Water enters the top of this sliding valve piece in a spray head and must come out in a 15.4 mm chamber between two facing 45 degree seats, each with a 9.9 mm throat, at z = 13.8 and z = 23 from the outlet; the piece shuts one at each end of a travel of about 1.7 mm. Above the rear seat it is sealed in a 9 mm bore at z = 32 and an 8 mm bore at z = 51, and in the dry space between, two rocker legs, 7 mm apart and just over 3 mm thick, move it, standing at z = 43.8 when the rear seat is shut. A hard thumb press puts up to 130 N on it, and water comes at 10 bar and 70 °C. It may reach from z = 11 to z = 60, and 50,000 are needed a year.

A hollow stem with seal grooves leaves thin walls, 0.75 to 1 mm at the seal grooves, so it is 304 stainless, turned from bar in one chucking and then cross drilled.

A 4.5 mm blind bore brings water down to four 3 mm ports in a 13 mm land. Beside the land, on each side, a 2 mm rubber ring sits in a groove 7 mm across. At the end of travel the ring seals on the cone and the land's edge stops on it, which limits the ring's squeeze to about 15 percent however hard the thumb presses.

The legs stand in a groove 3.8 mm wide and 6.5 mm across. Its wall has 17 mm² of steel, so 130 N is under 8 MPa.

The stem steps from 8.6 to 7.75 mm at the top. The upper seal is therefore smaller than the seat, and on stream the water's pressure holds the piece against the rear seat without a spring.

The part in OpenSCAD (millimetres):

```openscad
// Spool. Its upper end is the smaller, so the water seats it on stream and resists the thumb little on spray.

$fn = 96;
eps = 0.01;

ROCKER_X = 8.7;
ROCKER_Z = 51;
ROCK = 11;
LEG_Z = -8;
THROAT_D = 9.9;
SEAL_W = 2;
STROKE = 2 * ROCKER_X * tan(ROCK / 2);
FRONT_SEAT = 13.8;
LAND_D = 13;
LAND_L = 4.4;
// each poppet ring is stretched into a groove two thirds of its cord deep
POPPET_D = 7;
POPPET_CORD = 2;
LIP_D = 9.6;
POPPET_LIP = 0.3;
LAND_Z = FRONT_SEAT + (LAND_D - THROAT_D) / 2 + STROKE;  // on stream
STEM_D = 8.6;
STEM_GROOVE = 6.5;
STEM_SEAL_Z = 32;
STEM_TIP = 7.75;
TIP_GROOVE = 6;
TIP_SEAL_Z = 51.3;
STEM_TOP = 53.5;
SPOOL_BORE = 4.5;
SPOOL_PORT = 3;
SPOOL_WAIST = 29;
FORK_W = 3.8;

FORK_Z = ROCKER_Z + LEG_Z / cos(ROCK / 2) + STROKE / 2;
LAND_TOP = LAND_Z + LAND_L;
LIP_L = POPPET_CORD + POPPET_LIP;
LIP_RAMP = (LIP_D - STEM_GROOVE) / 2;
SPOOL_TIP = LAND_Z - LIP_L - 0.8;
FORK_COLLAR = FORK_Z + FORK_W / 2 + 1.2;
POPPET_Z = [LAND_Z - POPPET_CORD / 2, LAND_TOP + POPPET_CORD / 2];
SPOOL_OUTSIDE = [
    [STEM_TIP - 1, STEM_TOP],
    [STEM_TIP, STEM_TOP - 0.5],
    [STEM_TIP, FORK_COLLAR],
    [STEM_D, FORK_COLLAR],
    [STEM_D, SPOOL_WAIST + 1],
    [STEM_GROOVE, SPOOL_WAIST - 0.1],
    [STEM_GROOVE, LAND_TOP + LIP_L + LIP_RAMP],
    [LIP_D, LAND_TOP + LIP_L],
    [LIP_D, LAND_TOP],
    [LAND_D, LAND_TOP],
    [LAND_D, LAND_Z],
    [LIP_D, LAND_Z],
    [LIP_D, LAND_Z - LIP_L],
    [LIP_D - 1.6, SPOOL_TIP]
];
SPOOL_GROOVES = [
    [TIP_GROOVE, TIP_SEAL_Z, 1.5],
    [STEM_GROOVE, FORK_Z, FORK_W],
    [STEM_GROOVE, STEM_SEAL_Z, SEAL_W],
    [POPPET_D, POPPET_Z[1], POPPET_CORD],
    [POPPET_D, POPPET_Z[0], POPPET_CORD]
];
SPOOL_PORT_Z = LAND_Z + LAND_L / 2;

// Half section from an outline of [diameter, z].
module half_section(outline) {
    polygon([for (p = outline) [p[0] / 2, p[1]]]);
}

// Half section of a groove with root diameter d, centred on z.
module groove(d, z, width, outer = 50) {
    translate([d / 2, z - width / 2])
        square([(outer - d) / 2, width]);
}

// Half section of a blind hole down from z = 0, with the drill's point.
module drilled(d, depth) {
    half_section([[0, eps], [d, eps], [d, -depth], [0, -depth - 0.3 * d]]);
}

module spool() {
    difference() {
        rotate_extrude()
            difference() {
                half_section(concat([[0, STEM_TOP]], SPOOL_OUTSIDE, [[0, SPOOL_TIP]]));
                for (g = SPOOL_GROOVES)
                    groove(g[0], g[1], g[2]);
                translate([0, STEM_TOP])
                    drilled(SPOOL_BORE, STEM_TOP - SPOOL_PORT_Z + 0.5);
            }
        for (a = [0, 90])
            translate([0, 0, SPOOL_PORT_Z])
                rotate([90, 0, a])
                    cylinder(d = SPOOL_PORT, h = LAND_D + 1, center = true);
    }
}

spool();
```
